Neighbouring SFP+ ports, each 14.0 mm wide, sit at a pitch of 14.25 mm. The piece between them separates the modules, ties roof to floor and earths both. We need 600,000 a year, three to a cage.

In mm, from the mouth (y=0) and the board's top (z=0):
- Roof sheet z=9.45 to 9.70. Slots 4.9 x 0.45 at y=11.4 and 31.7; one 1.55 x 0.35 at y=2.
- Floor sheet z=0.25 to 0.5, ending at y=30.2. Slots 0.45 wide: 1.5 long at y=1.4, 9, 16.5 and 26.5; 1.4 long at y=6.35; others clear the board holes.
- Rear wall y=48.8 to 49.05, notched 0.35 wide up to z=3.
- Board from y=9 back, with holes every 3.33 from y=11.5 to 44.8; every third, starting with the first, is 1.05 wide, the rest small. No soldering.
- A frame below the floor, rear face y=5.75, pushes back with 10 N.

Pitch less port width leaves 0.25 mm, so this is one flat sheet. Hard-rolled nickel silver of that thickness gives springy pins and needs no plating. It is blanked flat in a progressive die, and its tabs are folded only once roof and floor are on.

Two pairs of tabs go up through the long roof slots and fold onto the roof. They taper from 2.2 to 1.6 mm so that they find the slots. Four smaller tabs fold under the floor and clamp it against the sheet's lower edge. They are 0.25 mm thick and just fill the space over the board.

A key in the roof near the mouth and a tail in the rear notch locate the ends. Four needle-eye pins, 1.26 mm wide, press into the 1.05 mm holes, and seven short pins enter the small ones. A foot 1.2 mm wide reaches 1 mm below the board's top and backs the frame.

CAD program (FreeCAD, mm):

```python
"""Divider."""

import FreeCAD as App
import Part
from FreeCAD import Vector

T = 0.25
BEND_R = 0.3
CORNER_R = 0.15
PLAY = 0.05
PORT_H, PORT_L = 8.95, 48.8  # SFF-8432 SFP cage, 14 wide
STANDOFF = 0.25
FLOOR_Z = STANDOFF + T
ROOF_Z = FLOOR_Z + PORT_H
PIN_L, PIN_W, PIN_NECK, PIN_TIP, SHOULDER_W = 2.05, 1.45, 0.8, 0.35, 1.8
NECK_L, BELLY_R, EYE_L, EYE_W, EYE_Z = 0.25, 0.9, 1.1, 0.55, -1.0
STUB_L, STUB_W = 0.9, 0.6
PIN_PITCH, PIN_FIELD = 10, (9, 47)  # the host's board begins at the front of this field
PIN_Y = 11.5  # the first needle-eye pin
PLATE_Y = 5.3
PLATE_T = 0.45  # thickness of the frame below the floor, whose front is at PLATE_Y
ROOF_L = PORT_L - BEND_R
WALL_TOP = ROOF_Z - BEND_R
WALL_EDGE = 0.7
STOP_Y = PLATE_Y + PLATE_T
FOOT_W, FOOT_Z = 1.2, -1.0  # the foot passes the floor and backs the frame below
FOOT_Y = STOP_Y + FOOT_W / 2
TAB_Y, TAB_PITCH, TAB_W, TAB_TIP, TAB_L, TAB_R, TAB_CORNER = (11.4, 31.7), 2.5, 2.2, 1.6, 1.55, 0.2, 0.4
TAB_FOOT = ROOF_Z + T - TAB_R
LOCK_Y, LOCK_W, LOCK_TIP, LOCK_L = (1.4, 9.0, 16.5, 26.5), 1.4, 1.1, 0.9  # tabs folded under the floor hold it up against the divider
KEY_Y, KEY_L = 2.0, 1.2
REAR_KEY_TOP = 3.0  # stands in a notch of the rear wall


def flange(points):
    outline = [Vector(-T / 2, y, z) for y, z in points]
    return Part.Face(Part.makePolygon(outline + outline[:1])).extrude(Vector(T, 0, 0))


def corners(body, *levels):
    along_x = [e for e in body.Edges if abs(e.tangentAt(e.FirstParameter).x) > 0.999]
    return [e for e in along_x if any(abs(e.CenterOfMass.z - level) < 1e-4 for level in levels)]


def flat_tab(width, length, radius, tip=None):
    tip = tip or width
    tab = flange([(-width / 2, 0), (width / 2, 0), (tip / 2, length), (-tip / 2, length)])
    return tab.makeFillet(radius, corners(tab, length))


def hanging_tab(width, length, radius):
    return flat_tab(width, length, radius).rotated(Vector(0, 0, 0), Vector(1, 0, 0), 180)


def bent_tab(width, length, tip):
    """A tab folded toward -X, with the strip that joins its bend to the sheet."""
    axis = Vector(-(TAB_R + T / 2), 0, 0)
    root = Part.makeBox(T, width, T - TAB_R, Vector(-T / 2, -width / 2, TAB_R - T))
    section = Part.makePlane(T, width, Vector(-T / 2, -width / 2, 0))
    bend = section.revolve(axis, Vector(0, -1, 0), 90)
    leaf = flat_tab(width, length, TAB_CORNER, tip).rotated(axis, Vector(0, 1, 0), -90)
    return root.multiFuse([bend, leaf])


def pin_row():
    """The places of the divider's needle-eye pins, and of its short pins."""
    row = [(k % 3, PIN_Y + k * PIN_PITCH / 3) for k in range(-2, 11)]
    row = [(short, y) for short, y in row if PIN_FIELD[0] < y < PIN_FIELD[1]]
    return [y for short, y in row if not short], [y for short, y in row if short]


def needle_eye_pin():
    """Pin under the divider's lower edge; its shoulders seat on the board."""
    half = [(SHOULDER_W, WALL_EDGE), (SHOULDER_W, 0), (PIN_NECK, 0), (PIN_NECK, -NECK_L), (PIN_W, EYE_Z), (PIN_TIP, -PIN_L)]
    pin = flange([(-w / 2, z) for w, z in half] + [(w / 2, z) for w, z in half[::-1]])
    pin = pin.makeFillet(CORNER_R, corners(pin, 0, -NECK_L, -PIN_L))
    pin = pin.makeFillet(BELLY_R, corners(pin, EYE_Z))

    r = EYE_W / 2
    top, bottom = EYE_Z + EYE_L / 2, EYE_Z - EYE_L / 2
    a, b = Vector(-T, r, top - r), Vector(-T, -r, top - r)
    c, d = Vector(-T, -r, bottom + r), Vector(-T, r, bottom + r)
    outline = Part.Wire([
        Part.Arc(a, Vector(-T, 0, top), b).toShape(),
        Part.LineSegment(b, c).toShape(),
        Part.Arc(c, Vector(-T, 0, bottom), d).toShape(),
        Part.LineSegment(d, a).toShape(),
    ])
    eye = Part.Face(outline).extrude(Vector(2 * T, 0, 0))
    return pin.cut(eye)


rear = PORT_L - 2 * PLAY
divider = flange([
    (0, FLOOR_Z),
    (PORT_L + T, FLOOR_Z),
    (PORT_L + T, REAR_KEY_TOP),
    (rear, REAR_KEY_TOP),
    (rear, WALL_TOP),
    (ROOF_L, ROOF_Z),
    (0, ROOF_Z),
])

foot = hanging_tab(FOOT_W, WALL_EDGE - FOOT_Z, CORNER_R)
parts = [foot.translated(Vector(0, FOOT_Y, WALL_EDGE))]

pins, stubs = pin_row()
pin = needle_eye_pin()
for y in pins:
    parts.append(pin.translated(Vector(0, y, 0)))
stub = hanging_tab(STUB_W, WALL_EDGE + STUB_L, T)
for y in stubs:
    parts.append(stub.translated(Vector(0, y, WALL_EDGE)))

key = flat_tab(KEY_L, T, CORNER_R)
parts.append(key.translated(Vector(0, KEY_Y, ROOF_Z)))

tab = bent_tab(TAB_W, TAB_L, TAB_TIP)
for y in TAB_Y:
    for side in (-1, 1):
        parts.append(tab.translated(Vector(0, y + side * TAB_PITCH / 2, TAB_FOOT)))

lock = bent_tab(LOCK_W, LOCK_L, LOCK_TIP).rotated(Vector(0, 0, 0), Vector(1, 0, 0), 180)
for y in LOCK_Y:
    parts.append(lock.translated(Vector(0, y, STANDOFF + TAB_R)))

result = divider.multiFuse(parts).removeSplitter()
Part.show(result)
```
